Where a battery post leaves its lid, it slides up by as much as 22 mm over the years and must stay acid-tight. The post needs a sealing face that won't corrode. Heights are from this part's lower rim.
- Post: 24 mm across up to 27 mm, then coned to 20 mm at 30 mm, and 20 mm above.
- It has three ring grooves, 1 mm deep, at 5, 11.5 and 18 mm.
- Seal: a greased O-ring, 27 x 5 mm, in a 35.9 mm bore. It sits at 26 mm when new and at 4 mm when fully risen; squeeze 10 to 30%.
- The lid's guide bore is 28.4 mm. The nut above is bored 28.3 mm at its narrowest, and its ceiling is at 55.1 mm.
- No acid may creep up between sleeve and post.

Acid must be kept from two paths: past the ring and along the post. Polypropylene moulded straight on to the post deals with both. It fills the three grooves, which lock it and lengthen the creep path.

The outside is 28 mm at the rim and 27.5 mm at 28.5 mm. That 0.5° lets a one-piece cavity draw off along the axis, so no mould seam crosses the sealing face. The ring is squeezed 16% when new and 20% when the post has risen, and the widest place still has 0.2 mm a side in the guide bore.

Above the barrel, a 4 mm nose narrows to 23 mm and leads the ring on. The sleeve ends at 32.5 mm, past the post's cone, so the shoulder is covered too, and 22.6 mm remains below the nut's ceiling.

The part in OpenSCAD (millimetres):

```openscad
// Post sleeve. Moulded over the post without a seam; it slides up through the lid's greased O-ring as the plates grow

$fn = 96;

DEEP_DRAFT = 0.5;
POST_D = 20;
SHANK_D = 24;
SHOULDER_Z = 340;
GROOVE_W = 3;
GROOVE_DEPTH = 1;
GROOVE_PITCH = 6.5;
SLEEVE_D = 28;
SLEEVE_H = 32.5;
SLEEVE_Z = 313;
NOSE_D = 23;
NOSE_H = 4;
eps = 0.01;

// How far a drafted wall moves in over its height.
function lean(height, angle) = abs(height) * tan(angle);

barrel_h = SLEEVE_H - NOSE_H;

// Half section of the post's outside within the sleeve; ring grooves key the sleeve and lengthen the acid's creep path.
module post_profile() {
    shoulder_z = SHOULDER_Z - SLEEVE_Z;
    difference() {
        polygon([
            [0, -eps],
            [SHANK_D / 2, -eps],
            [SHANK_D / 2, shoulder_z],  // the thicker shank ends here and the cone begins
            [POST_D / 2, shoulder_z + GROOVE_W],
            [POST_D / 2, SLEEVE_H + eps],
            [0, SLEEVE_H + eps]
        ]);
        for (i = [1 : 3])
            translate([SHANK_D / 2 + GROOVE_DEPTH, i * GROOVE_PITCH - GROOVE_W / 2])
                circle(r = 2 * GROOVE_DEPTH);
    }
}

module sleeve_profile() {
    polygon([
        [0, 0],
        [SLEEVE_D / 2, 0],
        [SLEEVE_D / 2 - lean(barrel_h, DEEP_DRAFT), barrel_h],
        [NOSE_D / 2, SLEEVE_H],
        [0, SLEEVE_H]
    ]);
}

module sleeve() {
    rotate_extrude()
        difference() {
            sleeve_profile();
            translate([-eps, 0]) square([2 * eps, SLEEVE_H]);
            post_profile();
        }
}

sleeve();
```
